- Seals the joint between a vacuum head and its exchangeable suction foot.
- Above: a flat steel floor, 170 mm across flats. Below: a flat 2.5 mm steel plate with a 68 mm air port in its middle.
- Four M8 screws on a 120 mm circle, at 45 degrees to the flats, draw the two together.
- On each screw a washer, 16 mm in diameter and 1.6 mm thick, lies between the plates and keeps them apart.
- The port must stay fully open.
- Vacuum: up to 380 mbar; outside is dusty room air.
- Feet are changed often, and the seal is used again.
- Needed: 100 a year.

The washers fix the gap at 1.6 mm, so the rubber has to be thicker than that. A 2 mm sheet would have to be squeezed by 0.4 mm, or 20 per cent. The screws pull up on metal, so however hard they are tightened, the rubber isn't crushed and can be used again.

Solid rubber doesn't allow that squeeze here. It keeps its volume, so the ring would have to spread by about 5 mm at its edges, and even between greased plates that takes some 14 kN (0.9 MPa on 15,100 mm²). The 2.5 mm plate would bend round the screws instead, and press little midway between them, where the joint could leak. So the ring is cut from 3 mm closed-cell neoprene sponge, in a soft grade. Its cells take up the squeeze, which is 1.4 mm, or 47 per cent. That takes about 0.1 MPa, or 1.5 kN on the whole ring. The plate then bends by only a few tenths of a millimetre, so about 1 mm of squeeze is left midway between the screws.

The ring is 160 mm outside, which keeps it within the floor's 170 mm, and 72 mm inside, round the 68 mm port. Four 17 mm holes go round the washers with 0.5 mm to spare on each side. Outside them 11.5 mm of rubber remains, a closed band between the room and the screw holes.

A 68 mm bore would leave nothing for that 0.5 mm of play, so the ring's edge could stand into the port, which must stay fully open. The 72 mm bore is 2 mm clear all round, with 15.5 mm of rubber left between it and the screw holes.

Solid NBR sheet is too stiff at this width; the sponge is soft enough to seal plain laser-cut plates. A flat ring is simply cut from it; nothing here needs a mould.

The model, in OpenSCAD:

```openscad
// Foot gasket.

$fn = 192;

stud_pcd = 120;  // standard sack foot: four M8 on a 120 circle
foot_port = 68;
foot_gasket_d = 160;
foot_gasket_t = 3;  // soft closed-cell sponge; the washers set its squeeze
port_clear = 2;  // keeps the ring's edge out of the port
washer_d = 16;

bore = foot_port + 2 * port_clear;
hole = washer_d + 1;

module circle_of(pcd, count, start = 0) {
    for (k = [0 : count - 1])
        rotate(start + 360 * k / count)
            translate([pcd / 2, 0])
                children();
}

linear_extrude(height = foot_gasket_t)
    difference() {
        circle(d = foot_gasket_d);
        circle(d = bore);
        circle_of(stud_pcd, 4, 45)
            circle(d = hole);
    }
```
